One of these goes on each end of a magnetic piston that runs in a 15 mm bore. Distances are from the end face of the magnet stack, which it must clamp. A 5 mm shaft stands out 2.5 mm, followed by an M4 stud that ends at 9. The part carries a wear ring 14.9 mm outside, 12 mm inside and 4.9 long, and a lip seal 3 mm long that works between diameters 10 and 15. At its tip goes a urethane damper, 3.5 thick, that must come off by hand; its 6 mm bore is 1.4 long from the piston side, then opens to 7.5. At the normal stop the cylinder's end plate is 24.5 away, and 2.5 of that must stay free in front of the damper. Air pushes with up to 124 N. The maker needs 6,000 a year.

Next to magnets the part should not be magnetic, and it has many turned features, so I use free-cutting brass C360. Pilot, thread, wear ring seat and seal groove are cut in one chucking, which keeps seal and ring true to the shaft.

The body length follows from the space: 24.5 - 2.5 - 3.5 = 18.5 mm. Its 14.6 mm diameter is 0.2 mm clear of the bore, while the wear ring is only 0.05 mm clear and touches first. The ring's seat is 5 mm long, so the ring is trapped against the stack but not squeezed.

A 5.1 mm pilot centres the shaft, and the M4 thread runs to 11 mm, past the stud's end. The seal groove is 10 mm at its floor and 3.5 mm wide. The nose is 6 mm with a 7 mm barb, over which the damper snaps. Flats 13 mm across let a spanner tighten the stack.

CAD program (FreeCAD, mm):

```python
"""Piston end. It clamps the stack at z = 0, and carries a wear ring, a seal and, on its barbed nose, a damper."""

import math

import FreeCAD as App
import Part
from FreeCAD import Vector

BORE = 15
STOP_PROUD = 1  # of the plates' inner faces
BLOCK_L = 60
LEAD_IN = 0.5
SMALL_CHAMFER = 0.3
DRILL_POINT = 140
PITCH = {2.5: 0.45, 3: 0.5, 4: 0.7, 5: 0.8, 6: 1, 8: 1}  # metric coarse, and M8 x 1
TUBE_SEAT_DEPTH = 5
MAGNETS = 3
MAGNET_T = 5  # +-0.05, ground as sold
YOKE_T = 2  # +-0.02, ground on both faces
POLE_PITCH = MAGNET_T + YOKE_T
STACK_L = MAGNETS * POLE_PITCH + YOKE_T
PISTON_SHAFT_D = 5
PISTON_PILOT_D = PISTON_SHAFT_D + 0.1
PISTON_PILOT_DEPTH = 3
PISTON_THREAD = 4
PISTON_THREAD_DEPTH = 11
PISTON_DRILL_DEPTH = 13
PISTON_D = BORE - 0.4
INNER_RING_ID = 12
RING_SEAT_D = INNER_RING_ID - 0.06
RING_SEAT_L = 5
SEAL_GROOVE_D = 10
SEAL_GROOVE_AT = 7.5
SEAL_GROOVE_W = 3.5
FLATS_AF = 13
FLATS_L = 4
NOSE_D = 6
NOSE_L = 2.5
BARB_D = 7  # the damper snaps over it
BARB_L = 1
DAMPER_T = NOSE_L + 1
DAMPER_GAP = 2.5  # at a stop: more than lag and play at full thrust, and less than the lag at which the coupling slips
PISTON_END_L = (BLOCK_L - STACK_L) / 2 + STOP_PROUD + TUBE_SEAT_DEPTH - DAMPER_GAP - DAMPER_T  # without its nose
SIDES = (-1, 1)


def cylinder(d, length, z=0):
    return Part.makeCylinder(d / 2, length, Vector(0, 0, z))


def edges_at(shape, z):
    return [e for e in shape.Edges if abs(e.CenterOfMass.z - z) < 1e-3]


def point_length(d):
    return d / 2 / math.tan(math.radians(DRILL_POINT / 2))


def core(thread):
    """The tap drill."""
    return round(thread - PITCH[thread], 1)


def counterbore(shape, d, depth, lead_in=0):
    shape = shape.cut(cylinder(d, depth))
    if lead_in:
        shape = shape.cut(Part.makeCone(d / 2 + lead_in, d / 2, lead_in))
    return shape


def drilled(shape, d, depth):
    shape = counterbore(shape, d, depth)
    return shape.cut(Part.makeCone(d / 2, 0, point_length(d), Vector(0, 0, depth)))


def tapped(shape, thread, depth, drill_depth):
    shape = drilled(shape, core(thread), drill_depth)
    return counterbore(shape, thread, depth)


end = cylinder(RING_SEAT_D, RING_SEAT_L)
end = end.fuse(cylinder(PISTON_D, PISTON_END_L - RING_SEAT_L, RING_SEAT_L)).removeSplitter()
end = end.makeChamfer(LEAD_IN, edges_at(end, 0) + edges_at(end, PISTON_END_L))

groove = cylinder(BORE, SEAL_GROOVE_W, SEAL_GROOVE_AT)
groove = groove.cut(cylinder(SEAL_GROOVE_D, SEAL_GROOVE_W, SEAL_GROOVE_AT))
end = end.cut(groove)

end = counterbore(end, PISTON_PILOT_D, PISTON_PILOT_DEPTH, SMALL_CHAMFER)
end = tapped(end, PISTON_THREAD, PISTON_THREAD_DEPTH, PISTON_DRILL_DEPTH)

nose = cylinder(NOSE_D, NOSE_L - BARB_L, PISTON_END_L)
barb = cylinder(BARB_D, BARB_L, PISTON_END_L + NOSE_L - BARB_L)
barb = barb.makeChamfer(LEAD_IN, edges_at(barb, PISTON_END_L + NOSE_L))
end = end.fuse(nose).fuse(barb)

for s in SIDES:
    y = s * (FLATS_AF + BORE) / 2
    end = end.cut(Part.makeBox(BORE, BORE, FLATS_L, Vector(-BORE / 2, y - BORE / 2, PISTON_END_L - FLATS_L)))

result = end.removeSplitter()
Part.show(result)
```
